Design the piece that carries a wrist joint's output to the next unit of a robot arm, with 54 N m at peak and wires running through its centre. Take the next unit's face as zero. That face has a 48 mm recess, 3 mm deep, and ten M3 hexagon screws with 7 mm washers on a 62 mm circle at 30° steps; the places at 0° and 180° hold 3 mm square keys instead, half sunk, from 25.5 to 35.5 mm radius, pushed in from the rim once the piece is in place. The screws already stand in their threads, and can be reached only from the side. The joint's steel output ring begins at 8 mm and has a recess 34 mm across and 2 deep. Behind it wait six M4 threads on a 22 mm circle and, between them, holes for three 3 mm dowels on a 24 mm circle. The rim may be 74 mm across. 120 a year.

Because the ten screws are already in place, the flange has to pass over their heads. Each gets a keyhole: a 7.5 mm eye, then a 3.4 mm slot through 14° of twist. The plate is 3 mm thick and 72 mm across, and behind it the body narrows to 48 mm, which opens a groove for a flat spanner.

It is turned from 7075-T6, then milled. A 47.9 mm pilot centres it in the recess. Two half-depth keyways, open at the rim, take the torque: 54 / 0.0305 / 2 = 0.9 kN each.

On the joint's side a 33.96 mm nose bears on the recess's floor, right under the screws, while the shoulder round it stays 0.3 mm clear, so only one face decides the fit. Six M4 heads sink 4.2 mm from the front. Three dowels are pressed 4.2 mm deep and carry 54 / 0.012 / 3 = 1.5 kN each. The wires get a 9 mm bore with eased edges.

The part in CadQuery (millimetres):

```python
"""Small output flange."""

from math import cos, radians, sin
import cadquery as cq

PITCH_POINT = 0.182  # a 140 degree drill point, in diameters
CLEAR = {3: 3.4, 4: 4.5}
COUNTERBORE = {4: 7.5}
SLIP = 0.04
EASY = 0.1
DOWEL_GRIP, REAM_STOCK = 0.02, 0.2  # on diameter: a hardened dowel's seat under its size, and what a reamer takes
LEAD_IN = 0.5
PILOT = 2
NOSE, NOSE_RELIEF = 2, 0.3
KEY_ANGLES = (0, 180)
COUPLING_ANGLES = [angle for angle in range(0, 360, 30) if angle not in KEY_ANGLES]
KEYHOLE_TWIST, KEYHOLE_EYE = 14, {3: 7.5}
BAND_SQUEEZE = 0.5
OUT_ANGLES, OUT_DOWEL_ANGLES = [30 + 60 * k for k in range(6)], (60, 180, 300)

port_r, mouth_z = 37, 8
plate, neck_r, keyhole_at, screw, key, out_screw, out_at = 3, 24, 31, 3, 3, 4, 11
dowel, dowel_at, dowel_length = 3, 12, 16
cup_z, hub_r, hub, cable_bore = 19, 15, 3, 9

flange_r = port_r - 1
out_seat_z = out_screw + 0.2 - PILOT
nose_z, dowel_z = mouth_z + NOSE, cup_z + hub - 0.2 - dowel_length
key_at = neck_r + 1.5
key_length = flange_r - BAND_SQUEEZE - key_at


def polar(radius, angle):
    return radius * cos(radians(angle)), radius * sin(radians(angle))


def around(radius, angles):
    return [polar(radius, angle) for angle in angles]


def half_section(*corners):
    """A turned piece's outline, as (radius, z) corners."""
    return cq.Workplane("XZ").polyline(corners).close()


def holes(places, z, d, depth):
    """Flat-bottomed or through holes, from z upward, or downward if depth is negative."""
    return cq.Workplane("XY", origin=(0, 0, z)).pushPoints(places).circle(d / 2).extrude(depth)


def drilled(places, z, d, depth):
    drill = half_section((0, 0), (d / 2, 0), (d / 2, -depth), (0, -depth - PITCH_POINT * d)).revolve(360, (0, 0), (0, 1)).val()
    return cq.Workplane("XY", origin=(0, 0, z)).pushPoints(places).eachpoint(lambda at: drill.moved(at), True)


def keyhole():
    inner, outer = keyhole_at - CLEAR[screw] / 2, keyhole_at + CLEAR[screw] / 2
    slot = (
        cq.Workplane("XY")
        .moveTo(inner, 0)
        .threePointArc(polar(inner, KEYHOLE_TWIST / 2), polar(inner, KEYHOLE_TWIST))
        .lineTo(*polar(outer, KEYHOLE_TWIST))
        .threePointArc(polar(outer, KEYHOLE_TWIST / 2), (outer, 0))
        .threePointArc((keyhole_at, -CLEAR[screw] / 2), (inner, 0))
        .close()
        .extrude(plate)
    )
    return slot.union(holes([polar(keyhole_at, KEYHOLE_TWIST)], 0, KEYHOLE_EYE[screw], plate))


def keyway():
    """A radial keyway, shut toward the pilot and open at the rim."""
    length = key_length + 3 * key
    return (
        cq.Workplane("XY")
        .center(key_at - 0.2 + length / 2, 0)
        .slot2D(length, key + SLIP)
        .extrude((key + EASY) / 2, both=True)
    )


def output_flange():
    """Its nose bears on the floor of the output ring's recess, right under the screws; the shoulder round the nose stands clear."""
    bore, nose, shoulder = cable_bore / 2, hub_r + 2 - SLIP / 2, mouth_z - NOSE_RELIEF
    pilot = neck_r - EASY / 2
    part = half_section(
        (bore, 1.5 - PILOT), (bore + 1.5, -PILOT),
        (pilot - LEAD_IN, -PILOT), (pilot, LEAD_IN - PILOT), (pilot, 0),
        (flange_r - LEAD_IN, 0), (flange_r, LEAD_IN), (flange_r, plate), (neck_r, plate),
        (neck_r, shoulder), (nose, shoulder),
        (nose, nose_z - LEAD_IN), (nose - LEAD_IN, nose_z), (bore + LEAD_IN, nose_z), (bore, nose_z - LEAD_IN),
    ).revolve(360, (0, 0), (0, 1))

    dowel_places = around(dowel_at, OUT_DOWEL_ANGLES)
    part = part.cut(holes(dowel_places, nose_z, dowel - DOWEL_GRIP, dowel_z - nose_z))
    part = part.cut(drilled(dowel_places, nose_z, dowel - REAM_STOCK, nose_z - dowel_z + 1))

    for angle in COUPLING_ANGLES:
        part = part.cut(keyhole().rotate((0, 0, 0), (0, 0, 1), angle))
    # Half of each key lies in either face of a coupling.
    for angle in KEY_ANGLES:
        part = part.cut(keyway().rotate((0, 0, 0), (0, 0, 1), angle))

    mouths = around(out_at, OUT_ANGLES)
    part = part.cut(holes(mouths, -PILOT, CLEAR[out_screw], cup_z))
    return part.cut(holes(mouths, -PILOT, COUNTERBORE[out_screw], out_seat_z + PILOT))


result = output_flange()
```
